Design the tray of a freezer drawer for six plates, each 127.76 mm across the tray, 85.48 along it, 45 high and 0.3 kg.

Datum: the drawer front's outer face, x = 0, and the sliding face, z = 0. The front is a separate part, 131.6 mm wide over its wings, which lap inside the tray; its bends end at x = 2. The frame's back is the inward stop, at x = 545.4. Frame guides stand 134.8 mm apart: tabs up to z = 15 at x = -6 to 18 and 530.5 to 544.5, and flanges from z = 36 upward at x = 20 to 528.5. The sheet above is at z = 50.2 to 50.8.

Cut edges must not catch as the drawer slides. Left 450 mm out it may tip 2 degrees at most, and its rear then pushes up with 45 N. Plates lift straight out. Melt water must drain; range -86 to 121 °C. 3,000 a year.

Low sides let the plates lift out, while a tall rear keeps the drawer from tipping. The tray is 0.6 mm stainless steel 304, laser cut and press braked, 132.8 mm wide with plain 15 mm lips.

The rear wall reaches 49 mm. At 450 mm out it rises 1.2 to 1.8 mm before it touches, a tilt of about 1 degree at most. An outward hem gives it a smooth edge to rub. The wall leans in by 3 degrees, so the root stops the drawer and the hem stays 0.3 mm off the back. The 3 mm root radius holds the last plate ahead of the leaning top.

Its round corners are 133.6 mm wide and lead the lips' cut ends past the guides. From there, wings ramp in toward the front at 15 degrees for the way out, then run on inside the lips, where spot welds brace the wall. The rear wall is bent last, so the wings swing in between the lips. Open corners at the root drain the tray.

CAD program (OpenSCAD, mm):

```openscad
// Drawer. A tray with low lips. Its tall rear wall is the stop, and keeps the drawn-out tray from tipping.

$fn = 96;
eps = 0.01;

LENGTH = 552;
WIDTH = 138;
SHEET = 0.6;
SHELF_T = 0.8;
POST_T = 1.0;
FRONT_T = 1.0;
CORNER_R = 2;
CORE_W = WIDTH - POST_T - SHEET;  // over the flanges of top, base and shelves
SETBACK = 6;  // keeps the hanging handle inside the frame
SIDE_PLAY = 2;  // in all, between the shelf's tabs
DRAWER_L = LENGTH - SHEET - SETBACK;
DRAWER_W = CORE_W - 2 * SHELF_T - SIDE_PLAY;
DRAWER_H = 49;
LIP = 15;  // plain inside, so that a plate's flange finds nothing to hook under
TRAY_START = 2 * FRONT_T;
LIP_END = DRAWER_L - 9;  // the lips' ends lie between the rear tabs
REAR_W = DRAWER_W + 0.8;  // its corners stand proud of the lips' cut ends
ROOT_W = 128;  // between the corner drains
HEM = 5;  // the top is hemmed outward to glide,
LEAN = 3;  // and leans in, in degrees, so that the root is the stop
ROOT_R = 3;  // keeps the last plate ahead of the leaning top
WING = 11;  // from each corner a wing ramps in and then runs straight
WING_R = 1.5;
RAMP = 15;  // in degrees
LAP = 27;  // the wing runs on inside the lip for two spot welds, too low for a flange to get under
LAP_DROP = 0.4;
LAP_TOP = 11;
LAP_GAP = 0.05;  // the welds close it
FOLD_Z = (DRAWER_H - ROOT_R - 3 * SHEET - (ROOT_R + 2 * SHEET) * sin(LEAN)) / cos(LEAN);
WING_FOOT = SHEET;
WING_TOP = FOLD_Z - SHEET;
WING_START = REAR_W / 2 - SHEET - WING_R;  // where the flat of the wall ends
CORNER_Y = WING_START + (WING_R + SHEET / 2) * tan((90 + RAMP) / 2);  // on the sheet's middle line, as are LAP_Y and RAMP_L
LAP_Y = DRAWER_W / 2 - 1.5 * SHEET - LAP_GAP;
RAMP_L = (CORNER_Y - LAP_Y) / tan(RAMP);

t = SHEET;
m = SHEET / 2;
y = DRAWER_W / 2 - m;
root = [DRAWER_L - ROOT_R - t, 0, ROOT_R + t];

function heading(a, b) = atan2(b.y - a.y, b.x - a.x);
function left(h) = [-sin(h), cos(h)];
function reverse(p) = [for (i = [len(p) - 1 : -1 : 0]) p[i]];

// Arc that rounds corner b with radius r, shifted to the left by d
function bend(a, b, c, r, d) =
    let (
        h = heading(a, b),
        turn = atan2(cross(b - a, c - b), (b - a) * (c - b)),
        s = sign(turn),
        centre = b - r * tan(abs(turn) / 2) * [cos(h), sin(h)] + s * r * left(h),
        n = ceil($fn * abs(turn) / 360)
    )
    [for (i = [0 : n]) centre + (d - s * r) * left(h + turn * i / n)];

// One side of a bent sheet, at distance d to the left of its middle line
function side(p, r, d) =
    let (n = len(p) - 1)
    concat(
        [p[0] + d * left(heading(p[0], p[1]))],
        [for (i = [1 : n - 1]) each bend(p[i - 1], p[i], p[i + 1], r, d)],
        [p[n] + d * left(heading(p[n - 1], p[n]))]
    );

// Section of a bent sheet, from the corners of its middle line and its inner radius.
module folded(corners, t, r) {
    polygon(concat(
        side(corners, r + t / 2, t / 2),
        reverse(side(corners, r + t / 2, -t / 2))
    ));
}

// Outline of the wings and their laps, seen from the side
module wing_outline(x) {
    offset(r = -CORNER_R) offset(delta = CORNER_R)
        offset(r = CORNER_R) offset(delta = -CORNER_R)
            polygon([
                [x - LAP, -LAP_DROP],
                [x - WING, WING_FOOT],
                [x + WING, WING_FOOT],
                [x + WING, WING_TOP],
                [x - WING, WING_TOP],
                [x - WING, LAP_TOP],
                [x - LAP, LAP_TOP]
            ]);
}

// The drawer's rear wall, upright above the centre of the bend at its root.
module rear_wall() {
    x = ROOT_R + m;
    right = [[x - LAP - eps, -LAP_Y], [x - RAMP_L, -LAP_Y], [x, -CORNER_Y]];

    // The round corners lead past the frame's cut edges on the way in, and the wings' ramps on the way out
    intersection() {
        translate([0, 0, -1])
            linear_extrude(WING_TOP + 2)
                folded(concat(right, [for (p = reverse(right)) [p.x, -p.y]]), t, WING_R);
        rotate([90, 0, 0])
            linear_extrude(2 * REAR_W, center = true)
                wing_outline(x);
    }

    // Hem
    rotate([90, 0, 0])
        linear_extrude(ROOT_W, center = true)
            folded([
                [x, -eps],
                [x, FOLD_Z + 1.5 * t],
                [x + 3 * t, FOLD_Z + 1.5 * t],
                [x + 3 * t, FOLD_Z - (HEM - 2 * t)]
            ], t, t);
}

module tray() {
    intersection() {
        translate([TRAY_START - eps, 0, 0])
            rotate([90, 0, 90])
                linear_extrude(LIP_END - TRAY_START + 2 * eps)
                    folded([[-y, LIP + eps], [-y, m], [y, m], [y, LIP + eps]], t, t);
        rotate([90, 0, 0])
            linear_extrude(2 * DRAWER_W, center = true)
                hull() {
                    translate([TRAY_START, -1])
                        square([LIP_END - TRAY_START, 1]);
                    for (x = [TRAY_START + CORNER_R, LIP_END - CORNER_R])
                        translate([x, LIP - CORNER_R])
                            circle(CORNER_R);
                }
    }
}

union() {
    tray();

    // The floor runs on between the drains and turns up into the rear wall
    translate([LIP_END - 1, -ROOT_W / 2, 0])
        cube([root.x - LIP_END + 1 + eps, ROOT_W, t]);
    translate(root)
        rotate([90, 0, 0])
            rotate([0, 0, -90])
                rotate_extrude(angle = 90 + LEAN)
                    translate([ROOT_R, -ROOT_W / 2])
                        square([t, ROOT_W]);
    translate(root)
        rotate([0, -LEAN, 0])
            rear_wall();
}
```
